We need the cutting blade for a small robotic mower. Three of them hang under a disc that turns at 2,800 rpm, and each must swing freely on its pin, so that it folds back when it meets a stone.

The pin is 6.3 mm in diameter, and there is 1.0 mm between the disc's face and the pin's head. It stands 63 mm from the spindle. Blade tips have to sweep a 180 mm circle; the guard's inner wall is at radius 94. The disc may run in either direction, and the blade should cut both ways. Expect wet grass, sand and the odd twig. 60,000 a year.

To sweep 180 mm from a pin at 63 mm, the outer corners must reach a radius of 90. A blade 18 mm wide that extends 26.5 mm past the pin's centre does that. Behind the pin it runs on for 8.5 mm, which leaves 5.2 mm of steel beyond the hole.

Thickness is 0.6 mm, so 0.4 mm of the 1.0 mm gap stays free, and the 6.5 mm hole gives 0.2 mm on the pin. The blade weighs 2.4 g and pulls with about 15 N at full speed; wear and stones matter more than that load.

Hence stainless 420: blanked soft on a press, hardened to about 50 HRC, then ground. Both long edges get a 15° bevel, 2.2 mm wide, from the same face, so the blade cuts whichever way the disc turns.

The model, in build123d:

```python
"""Blade. A razor blade about its eye, ground on both long edges so that it cuts either way round."""

import math
from build123d import *

BLADE = (35, 18, 0.6)
BLADE_EYE = 8.5
BLADE_HOLE = 6.5
BLADE_BEVEL = 15


def slope(degrees):
    return math.tan(math.radians(degrees))


length, wide, thick = BLADE
land = wide / 2 - thick / slope(BLADE_BEVEL)
with BuildPart() as blade:
    with BuildSketch(Plane.YZ.offset(-BLADE_EYE)):
        Polygon((-wide / 2, 0), (wide / 2, 0), (land, thick), (-land, thick), align=None)
    extrude(amount=length)
    Hole(BLADE_HOLE / 2)

result = blade.part
```
